Design the hose connection for a spray gun's grip. It screws into a G1/4 thread in aluminium, 14 mm deep, and must seal there at 8 bar; take the grip's end face as datum. On the outside it snaps into a European 7.2 mm quick coupling. That wants a 12 mm shank, a 10 mm nose, a locking groove with a 9.4 mm floor that starts 8.5 mm from the tip, 20 mm clear from tip to any larger shoulder, and a 7.2 mm bore. The coupling's hard steel balls lock in the groove each time the hose goes on, and air pushes the joint apart with 90 N. Owners may swap it for another type, so a common spanner must fit. 50,000 a year.

Hard balls land in the groove at every coupling, so I use steel rather than brass. Free-cutting 11SMnPb30 turns quickly from hexagon bar, and nickel plating keeps off rust.

The coupling fixes the outer profile. At the groove the wall is 1.1 mm thick, with 29 mm² of metal; 90 N gives only 3 MPa there.

What remains free is the inner end. The stud is 12 mm long, 2 mm short of the thread's depth, so the hexagon seats before the stud runs out of thread. The last 2 mm under the hexagon are turned down as a thread relief. Thread sealant closes the joint. The hexagon is 15 mm across flats and 4 mm thick, which puts the tip 24 mm from the grip's face and leaves the coupling its 20 mm.

CAD program (FreeCAD, mm):

```python
"""Air plug."""

import FreeCAD as App
import Part
from FreeCAD import Vector
from math import cos, radians, sin

INLET_THREAD = (13.16, 1.337)  # G1/4 to ISO 228
GLAND = 2


def neck(thread):
    """Diameter of the relief behind a fitting's thread."""
    return round(thread[0] - 2, 1)


def corners(af):
    """Across a hexagon's corners, once they are skimmed."""
    return round(af / cos(radians(30)) - 0.2, 1)


def step(d, start, end):
    """A plain length of a profile."""
    return [(d, start), (d, end)]


def sealed_thread(thread, length):
    """Profile of a thread under a shoulder at z = 0, with a thread relief, GLAND long, between them."""
    return [(thread[0] - 1.4 * thread[1], -length), *step(thread[0], 0.7 * thread[1] - length, -GLAND), *step(neck(thread), -GLAND, 0)]


def hexagon(af, start, end):
    """Profile of a hexagon with chamfered corners."""
    return [(af - 0.2, start), *step(corners(af), start + 0.5, end - 0.6), (af - 0.4, end)]


PLUG_HEX, PLUG_BORE, PLUG_TIP = 15, 7.2, 24
PLUG_WAIST = [(12, 12), *step(9.4, 13.3, 15.5), (12, 16.8)]
AIR_PLUG = [*sealed_thread(INLET_THREAD, 12), *hexagon(PLUG_HEX, 0, 4), (12, 4), *PLUG_WAIST, (12, 17.6), *step(10, 18.4, PLUG_TIP - 0.5), (9.2, PLUG_TIP)]


def turned(profile):
    """A solid of revolution about z."""
    points = [(0, profile[0][1]), *[(d / 2, z) for d, z in profile], (0, profile[-1][1])]
    wire = Part.makePolygon([Vector(0, r, z) for r, z in points], True)
    return Part.Face(wire).revolve(Vector(0, 0, 0), Vector(0, 0, 1), 360)


def hex_bar(af):
    r = af / cos(radians(30)) / 2
    points = [Vector(r * cos(radians(a)), r * sin(radians(a)), -60) for a in range(0, 360, 60)]
    return Part.Face(Part.makePolygon(points, True)).extrude(Vector(0, 0, 120))


bore = Part.makeCylinder(PLUG_BORE / 2, 120, Vector(0, 0, -60))
result = turned(AIR_PLUG).common(hex_bar(PLUG_HEX)).cut(bore).removeSplitter()
Part.show(result)
```
